A small camera hangs under the belly of a toy quadcopter and needs a shell, closed from above by a lid. Sizes are in mm from the ground under the craft's middle; the camera looks toward −y.

- Module: 17.2 wide, y −22.7 to 1.7, board z 20.7 to 21.5. A chip hangs 1 below it, and the lens holder reaches down to z 19.1.
- Lens: 3.8 across, axis x 0, z 21.2, facing forward.
- Card socket: 13 wide, open at the rear, y 3.
- Four 0.6 leads leave forward at x 5.6, lying on the board.
- Lid: underside z 23.6. Its two 3.2 pillars at (±5.2, −15.5) end at z 20.2 and take 1.4 × 4 screws from below.
- Hooks beside the case stand 20.6 apart.
- It meets grass and knocks.
- 100,000 a year.

Everything goes in from above, so the case is an open tub and the notches for lens, leads and card socket all run up to its rim. A two-part mould can then form it without slides. ABS takes the knocks.

The tub is 20 mm wide, which clears the hooks by 0.3 mm on each side, and 27 mm long. Walls and floor are 1.1 mm thick. The floor's inside lies at z 19, just under the lens holder, so the case is only 5.7 mm deep. Four ribs rise to z 20.7 and carry the module near its corners, clear of the chip.

The screws enter through wells 3.3 mm across and 1.2 mm deep, so their heads end flush with the underside and do not catch in grass. Cups round the wells rise to meet the lid's pillars. The lower edges are rounded by 1.1 mm.

CAD program (build123d, mm):

```python
"""Camera case."""

from functools import cache
from build123d import *

WALL = 1.0
THIN = 0.9
CASE_WALL = 1.1
DRAFT = 1
FIT = 0.2  # between mouldings that must pass each other
CLEAR_D = 1.6
WELL_D = 3.3
CUP_D = 5.3
CELL_Z = 26.6
DRAWER_Z = CELL_Z - THIN
CRADLE_Z = DRAWER_Z - THIN
LID_Z = CRADLE_Z - FIT - WALL
CAMERA_HALF, CAMERA_FRONT, CAMERA_REAR, CAMERA_Z, CAMERA_CORNER = 10, -24, 3, LID_Z - 5.7, 2.5
CAMERA_SCREWS, CAMERA_SEAT = [(-5.2, -15.5), (5.2, -15.5)], CAMERA_Z + 1.2
MODULE_Z, MODULE_T, OPTIC_Z, OPTIC_D = LID_Z - 2.9, 0.8, LID_Z - 2.4, 3.8
CARD_W = 11
HOLDER_HALF = CARD_W / 2 + 1
CAMERA_LEAD_X, CAMERA_LEAD_HALF = 5.6, 1.6
UP = (Align.CENTER, Align.CENTER, Align.MIN)
CUT = Mode.SUBTRACT


def post(x, y, z0, z1, d0, d1=None, mode=Mode.ADD):
    """An upright round feature, d0 across at z0 and d1 at z1."""
    with Locations((x, y, z0)):
        if d1 is None:
            Cylinder(d0 / 2, z1 - z0, align=UP, mode=mode)
        else:
            Cone(d0 / 2, d1 / 2, z1 - z0, align=UP, mode=mode)


def slab(x0, x1, y0, y1, z0, z1, draft=0, corner=0, mode=Mode.ADD):
    """A block of that plan at z0, which runs up or down to z1 and narrows by its draft."""
    with BuildSketch(Plane.XY.offset(z0)) as plan:
        with Locations(((x0 + x1) / 2, (y0 + y1) / 2)):
            if corner:
                RectangleRounded(abs(x1 - x0), abs(y1 - y0), corner)
            else:
                Rectangle(abs(x1 - x0), abs(y1 - y0))
    face = plan.sketch.face()
    extrude(face if z1 > z0 else -face, abs(z1 - z0), taper=draft, mode=mode)


@cache
def camera_hollows():
    """The room in the camera's case with the notches for lens, leads and card, open upward."""
    inner, board = CAMERA_HALF - CASE_WALL, MODULE_Z + MODULE_T
    with BuildPart() as hollows:
        slab(-inner, inner, CAMERA_FRONT + CASE_WALL, CAMERA_REAR - CASE_WALL, LID_Z, CAMERA_Z + CASE_WALL, draft=DRAFT, corner=CAMERA_CORNER - CASE_WALL)
        slab(-HOLDER_HALF - FIT, HOLDER_HALF + FIT, CAMERA_REAR - 2 * CASE_WALL, CAMERA_REAR + 1, LID_Z, board - 0.1)
        slab(CAMERA_LEAD_X - CAMERA_LEAD_HALF, CAMERA_LEAD_X + CAMERA_LEAD_HALF, CAMERA_FRONT - 1, CAMERA_FRONT + 2 * CASE_WALL, LID_Z, board)
        with BuildSketch(Plane.XZ.offset(-CAMERA_FRONT - 2 * CASE_WALL)):
            with Locations((0, OPTIC_Z)):
                Circle(OPTIC_D / 2 + FIT)
                Rectangle(OPTIC_D + 2 * FIT, LID_Z - OPTIC_Z, align=(Align.CENTER, Align.MIN))
        extrude(amount=3 * CASE_WALL)
    return hollows.part


hollows, floor = camera_hollows(), CAMERA_Z + CASE_WALL
with BuildPart() as case:
    slab(-CAMERA_HALF, CAMERA_HALF, CAMERA_FRONT, CAMERA_REAR, LID_Z, CAMERA_Z, draft=DRAFT, corner=CAMERA_CORNER)
    fillet(case.faces().sort_by(Axis.Z)[0].edges(), CASE_WALL)
    add(hollows, mode=CUT)
    for x, y in CAMERA_SCREWS:
        post(x, y, floor, CAMERA_SEAT + CASE_WALL, CUP_D)
        post(x, y, CAMERA_Z, CAMERA_SEAT, WELL_D, mode=CUT)
        post(x, y, CAMERA_SEAT, CAMERA_SEAT + CASE_WALL, CLEAR_D, mode=CUT)
    for y in (CAMERA_FRONT + 3.5, CAMERA_REAR - 5):  # ribs under the module
        for way in (-1, 1):
            slab(way * (CAMERA_HALF - 3.5), way * (CAMERA_HALF - 0.6), y - 0.6, y + 0.6, floor, MODULE_Z, draft=DRAFT)

result = case.part
```
